Carries four motors and all else on a small indoor camera quadcopter, and fends the propellers off walls. Datum: centre of the underside, y forward, millimetres.

- Motor axes at x, y ±24.35. Each motor hangs from z 15.2 by three M1.4 screws on a 6.6 circle, the first 60° from the inward line; shaft tip 13.7 lower.
- Propellers: 31 across, blades at z 2.9 to 5.7.
- Three 0.7 leads run inward from each motor.
- Circuit board: four 2 mm tubes standing at z 2.7, 18.03 out on both axes; M1.4 thread-forming screws reach z 0.
- Canopy: two feet, 3.3 across, from z 1.7 down to 0.8, at y ±23, spacing ±0.3; M2 screws from below.
- Battery holders: ears 1.2 high on 39 mm circles about the motor axes.

Thrust 0.23 N a motor; wall hits of 0.16 J. 300 a year.

The motors hang 15.2 mm above the base, so the piece needs arches, and 300 a year won't pay for a mould. I powder-print it in PA12, rings down, and tumble it.

- Each ring is 39.3 mm inside, which leaves 0.15 mm round the holders' ears and, seen from above, 4.15 mm to the blade tips.
- Three spokes a motor, 1.3 mm thick, widen from 5.5 mm at the pad to 7.2 at the ring. Thrust stresses them by only about 1 MPa. The wall hit must be tested, as it will bend the slender rings well past that.
- Bosses raise the 1.7 mm webs to 2.7, which gives the board screws 1.9 diameters of thread. Their 1.15 mm pilots are drilled.
- The front canopy recess is round, 3.5 mm. The rear one is 3.5 by 3.9, and its screw hole is lengthened equally, to take up the spacing.
- A hook under each inner spoke keeps the leads off the blades.

CAD program (CadQuery, mm):

```python
"""Frame."""

import math
import cadquery as cq

ARM = 24.35                      # rotor axes lie at (+-ARM, +-ARM): wheelbase 69
CORNERS = {"front left": (-1, 1), "front right": (1, 1), "rear right": (1, -1), "rear left": (-1, -1)}
BOARD_PATTERN = 25.5             # standard whoop board pattern, turned 45 degrees
MOUNT_R = BOARD_PATTERN / math.sqrt(2)
POST_Y = 23                      # canopy posts
MOTOR_PCD = 6.6                  # standard three-screw M1.4 motor mount
LUG_ANGLE = 60                   # first motor screw, from the inner spoke
RING_OD, RING_ID, RING_H, RING_EDGE = 42.9, 39.3, 2, 0.8
PAD_TOP, PAD_T, PAD_D, PAD_HOLE, LOBE_R = 16.7, 1.5, 8.6, 3.7, 2.4
PAD_TAB_R, PAD_TAB_W, SPOKE_ROOT_W, SPOKE_FOOT_W, SPOKE_T = 5.3, 4.2, 5.5, 7.2, 1.3
SPOKE_ARCH = [(3.6, 15.95), (14.4, 12.2), (20.6, 1.1)]       # radius and height of its middle: root, knee, foot
WEB_T, WEB_W, WEB_SPAN, NECK_W = 1.7, 1.9, 9, 4.4
BRIDGE_X, BRIDGE_W, BRIDGE_R = 28.6, 1.4, 13
BOSS_D, SEAT_D, POST_WEB_Y = 5, 5, 23.5
BOSS_H, BOSS_BLEND = 1, 0.5      # each boss stands proud of its web, which gives its screw 1.9 diameters of thread
KEEPER_AT, KEEPER_ASIDE, KEEPER_L = 0.6, 1, 1.6             # hook for the motor leads, at this share of the inner spoke's arch
KEEPER_ROOM, KEEPER_T, KEEPER_MOUTH = (2.6, 1.1), 0.8, 0.55       # the soft leads are pushed in one by one
FOOT_D, FOOT_H, FOOT_PLAY = 3.3, 0.9, 0.2       # foot of a canopy post; its recess is wider by the play
FOOT_SLOT = 0.4                  # the rear seat is a slot, so much longer than wide, which takes up the scatter of the posts' distance
M14_CLEAR = 1.6
M14_PILOT = 1.15
M2_CLEAR = 2.2


def inward(sx, sy):
    """The angle of the line from a rotor axis to the centre."""
    return math.degrees(math.atan2(-sy, -sx))


def across_spoke(t):
    """The plane across a spoke at the share t of its arch: x runs across it, y out of the cage, z toward the ring."""
    path = cq.Edge.makeThreePointArc(*[cq.Vector(r, 0, z) for r, z in SPOKE_ARCH])
    return cq.Plane(origin=path.positionAt(t), xDir=(0, 1, 0), normal=path.tangentAt(t))


def spoke():
    """A strap with round edges, lofted along its arch and dished to follow the ring."""
    sections = []
    for t in (k / 6 for k in range(7)):
        plane = across_spoke(t)
        half = (SPOKE_ROOT_W + t * (SPOKE_FOOT_W - SPOKE_ROOT_W) - SPOKE_T) / 2
        dish = half ** 2 / 2 * max(-plane.zDir.z / plane.origin.x, 0.01)
        radius = (half ** 2 + dish ** 2) / (2 * dish)
        dx, dy = SPOKE_T / 2 * half / radius, SPOKE_T / 2 * (radius - dish) / radius
        sections.append(
            cq.Workplane(plane)
            .moveTo(-half - dx, -dish + dy)
            .threePointArc((0, SPOKE_T / 2), (half + dx, -dish + dy))
            .threePointArc((half + dy, -dish - dx), (half - dx, -dish - dy))
            .threePointArc((0, -SPOKE_T / 2), (-half + dx, -dish - dy))
            .threePointArc((-half - dy, -dish - dx), (-half - dx, -dish + dy))
            .close()
            .val()
        )
    return cq.Workplane(obj=cq.Solid.makeLoft(sections))


def keeper(side):
    """The hook under an inner spoke; it is shut on the side toward which the leads swing."""
    width, depth = KEEPER_ROOM
    room, mouth = SPOKE_T / 2 + depth, SPOKE_T / 2 + KEEPER_MOUTH
    section = (
        cq.Sketch()
        .push([(side * KEEPER_ASIDE, -(room + KEEPER_T) / 2)])
        .rect(width + 2 * KEEPER_T, room + KEEPER_T)
        .push([(side * KEEPER_ASIDE, -room / 2)])
        .rect(width, room, mode="s")
        .push([(side * (KEEPER_ASIDE - width / 2), -mouth / 2)])
        .rect(width, mouth, mode="s")
        .reset()
        .vertices("<Y")
        .fillet(KEEPER_T / 2)
        .reset()
    )
    return (
        cq.Workplane(across_spoke(KEEPER_AT))
        .workplane(offset=-KEEPER_L / 2)
        .placeSketch(section)
        .extrude(KEEPER_L)
    )


def guard():
    """One ring with its three spokes and motor pad; the inner spoke lies along +x."""
    ring = (
        cq.Workplane("XY")
        .circle(RING_OD / 2)
        .circle(RING_ID / 2)
        .extrude(RING_H)
        .faces(">Z")
        .edges(cq.selectors.RadiusNthSelector(-1))
        .fillet(RING_EDGE)
    )
    pad = (
        cq.Workplane("XY", origin=(0, 0, PAD_TOP - PAD_T))
        .circle(PAD_D / 2)
        .extrude(PAD_T)
        .polarArray(MOTOR_PCD / 2, LUG_ANGLE, 360, 3)
        .circle(LOBE_R)
        .extrude(PAD_T)
    )
    tab = (
        cq.Workplane("XY", origin=(0, 0, PAD_TOP - PAD_T))
        .box(PAD_TAB_R, PAD_TAB_W, PAD_T, centered=(False, True, False))
    )
    arch = spoke()
    for angle in (0, 120, 240):
        pad = pad.union(tab.rotate((0, 0, 0), (0, 0, 1), angle))
    cage = ring.union(pad)
    for angle in (0, 120, 240):
        cage = cage.union(arch.rotate((0, 0, 0), (0, 0, 1), angle))
    holes = (
        cq.Workplane("XY", origin=(0, 0, PAD_TOP))
        .circle(PAD_HOLE / 2)
        .polarArray(MOTOR_PCD / 2, LUG_ANGLE, 360, 3)
        .circle(M14_CLEAR / 2)
        .extrude(-PAD_T)
    )
    return cage.cut(holes)


def at_posts(d, height):
    """A circle at the front post, which locates the canopy, and a slot at the rear one, which keeps it in line."""
    return (
        cq.Workplane("XY")
        .moveTo(0, POST_Y)
        .circle(d / 2)
        .moveTo(0, -POST_Y)
        .slot2D(FOOT_SLOT + d, d, 90)
        .extrude(height)
    )


def at_boss_root(edge):
    """Whether an upright edge lies where a boss meets the inner side of its web."""
    c = edge.Center()
    return math.dist(sorted((abs(c.x), abs(c.y))), (BOSS_D / 2, MOUNT_R)) < 0.01


cage, hooks = guard(), {side: keeper(side) for side in (1, -1)}
seats, screw_holes = at_posts(SEAT_D, WEB_T), at_posts(M2_CLEAR, WEB_T + BOSS_H)
recesses = at_posts(FOOT_D + FOOT_PLAY, FOOT_H).translate((0, 0, WEB_T - FOOT_H))

webs = (
    cq.Workplane("XY")
    .polarArray(MOUNT_R + WEB_W / 2, 0, 360, 4)
    .rect(WEB_W, WEB_SPAN)
    .extrude(WEB_T)
    .polarArray(MOUNT_R, 0, 360, 4)
    .circle(BOSS_D / 2)
    .extrude(WEB_T)
    .polarArray(POST_WEB_Y, 90, 360, 2)
    .rect(WEB_W, WEB_SPAN)
    .extrude(WEB_T)
    .union(seats)
    .polarArray((POST_Y + MOUNT_R) / 2, 90, 360, 2)
    .rect(POST_Y - MOUNT_R, NECK_W)
    .extrude(WEB_T)
    .edges("|Z")
    .filter(at_boss_root)
    .fillet(BOSS_BLEND)
)
bridges = (
    cq.Workplane("XY")
    .pushPoints([(BRIDGE_X + BRIDGE_R, 0), (-BRIDGE_X - BRIDGE_R, 0)])
    .circle(BRIDGE_R + BRIDGE_W / 2)
    .circle(BRIDGE_R - BRIDGE_W / 2)
    .extrude(WEB_T)
    .intersect(cq.Workplane("XY").rect(2 * BRIDGE_X + BRIDGE_R, WEB_SPAN).extrude(WEB_T))
)
ring_room = (
    cq.Workplane("XY")
    .rarray(2 * ARM, 2 * ARM, 2, 2)
    .circle((RING_OD + RING_ID) / 4)
    .extrude(WEB_T)
)
frame = webs.union(bridges).cut(ring_room)

for sx, sy in CORNERS.values():
    for part in (cage, hooks[sx * sy]):
        frame = frame.union(
            part.rotate((0, 0, 0), (0, 0, 1), inward(sx, sy)).translate((sx * ARM, sy * ARM, 0))
        )

bosses = (
    cq.Workplane("XY", origin=(0, 0, WEB_T))
    .polarArray(MOUNT_R, 0, 360, 4)
    .circle(BOSS_D / 2)
    .extrude(BOSS_H)
)
pilots = (
    cq.Workplane("XY")
    .polarArray(MOUNT_R, 0, 360, 4)
    .circle(M14_PILOT / 2)
    .extrude(WEB_T + BOSS_H)
)
frame = frame.union(bosses).cut(pilots).cut(screw_holes).cut(recesses)

result = frame
```
